We need a part that keeps the front ball bearing of a servo motor in its housing. The bearing is 55 mm outside and 13 mm wide, and its outer ring stands 0.2 mm proud of the housing's face. Take that face as the datum. It is machined to 86 mm across, beyond which the raw casting stands 1.2 mm higher, and it has four M4 threads, 10 mm deep, on a 67 mm circle at 45° to the centre lines.

A 35 mm shaft collar turns through the middle at up to 2,000 rpm. A potted winding head, 59 mm inside and 98 mm outside, begins 5.2 mm above the face, and nothing may touch it. The shaft can push the bearing out of its seat with 130 N: 100 N from the machine and 30 N from the rotor's weight. The ring must never be loose. We build 3,000 motors a year.

The outer ring must stay clamped, in little more than 5 mm of height. A flat ring does this, laser-cut from S355, then drilled, countersunk and zinc plated.

- **Bore:** 48 mm covers the outer 3.5 mm of the bearing all round and clears the turning collar by 6.5 mm.
- **Thickness:** 4 mm. On a bearing 0.2 mm proud, the top lies at 4.2 mm, which leaves 1 mm to the winding head.
- **Screws:** there is no room for raised heads, so the four 4.5 mm holes are countersunk to 9 mm.
- **Outside:** 84 mm leaves 4 mm of metal beyond the countersinks.

The plate has no step. It lands on the bearing before it reaches the housing, so the screws always pull on the ring. The 130 N is small beside their clamping force: at 1 N m each M4 pulls about 1 / (0.2 x 0.004) = 1,250 N.

The model, in CadQuery:

```python
"""Bearing retainer. z = 0 is its underside, on the bearing, 0.2 mm above the housing's face; the countersinks are on top."""

import math
import cadquery as cq

CLEAR = {2.5: 2.9, 3: 3.4, 4: 4.5, 5: 5.5, 6: 6.6}
LAND_D = 48
RETAINER_D, RETAINER_T, RETAINER_PCD = 84, 4, 67
RETAINER_M = 4
RETAINER_SINK = 9


def polar(radius, angle):
    return radius * math.cos(math.radians(angle)), radius * math.sin(math.radians(angle))


def circle_of(pcd, count, start):
    return [polar(pcd / 2, start + k * 360 / count) for k in range(count)]


RETAINER_HOLES = circle_of(RETAINER_PCD, 4, 45)

result = (
    cq.Workplane("XY")
    .circle(RETAINER_D / 2)
    .circle(LAND_D / 2)
    .extrude(RETAINER_T)
    .faces(">Z")
    .workplane(origin=(0, 0, RETAINER_T))
    .pushPoints(RETAINER_HOLES)
    .cskHole(CLEAR[RETAINER_M], RETAINER_SINK, 90)
)
```
